Design the round locating bush of a workpiece carrier, which a hand or a loader drops onto a fixed pin every few minutes.
- Pin: hardened, 7.98 mm in diameter. Its cylindrical land ends 4.5 mm above the carrier's underside, and a cone and a thinner nose follow.
- Carrier: alloy steel, 13 mm thick, with a 13 mm through hole. Datum is its underside. Nothing may stand out of either face.
- The fit fixes the carrier in both directions. Another bush on the same carrier gives way lengthwise.
- Load: up to 300 N sideways from cutting.
- Coolant and fine chips.
- 100 a year.

Repeated entry over a hard pin wears the bore, so the bush is O1 tool steel: turned with stock, hardened to 58 HRC, then ground inside and out. Nickel covers only the unground faces.

The bore is 8 mm, which leaves 0.02 mm on the pin. The outside is 13.03 mm, for a light press in the carrier. Nearly 8/13 of that 0.03 mm passes through the wall and closes the bore by about 0.018 mm, which would leave only 0.002 mm on the pin. So the bore is honed back to 8 mm once the bush is in the carrier. A length of 12 mm keeps it 0.5 mm inside both faces.

The lower end has a 0.5 mm lead on the bore, to find the pin, and the same outside, to start the press. About 3.5 mm of land then bears, so 300 N gives 300/(8 × 3.5) = 11 MPa.

The part in build123d (millimetres):

```python
"""Round locating bush of the carrier. Z = 0 is its lower end, which lies 0.5 mm above the carrier's underside."""

from build123d import *

GROUND_PRESS = 0.03
LEAD = 0.5
PIN_D = 8
NEST_BUSH_D, NEST_BUSH_L = 13, 12


def rounded(corners):
    """A polygon from (x, y, radius) corners."""
    with BuildSketch() as sketch:
        with BuildLine():
            Polyline(*[c[:2] for c in corners], close=True)
        make_face()
        for x, y, radius in corners:
            if radius:
                fillet(sketch.vertices().sort_by_distance((x, y, 0))[0], radius)
    face = sketch.sketch.face()
    return face if face.normal_at().Z > 0 else -face


def turned(profile):
    """Revolves (radius, z) points, or (radius, z, corner radius), about Z."""
    revolve(Plane.XZ * rounded([(*p, 0)[:3] for p in profile]), Axis.Z)


r, bore = (NEST_BUSH_D + GROUND_PRESS) / 2, PIN_D / 2
with BuildPart() as bush:
    turned([(bore + LEAD, 0), (r - LEAD, 0), (r, LEAD), (r, NEST_BUSH_L), (bore, NEST_BUSH_L), (bore, LEAD)])

result = bush.part
```
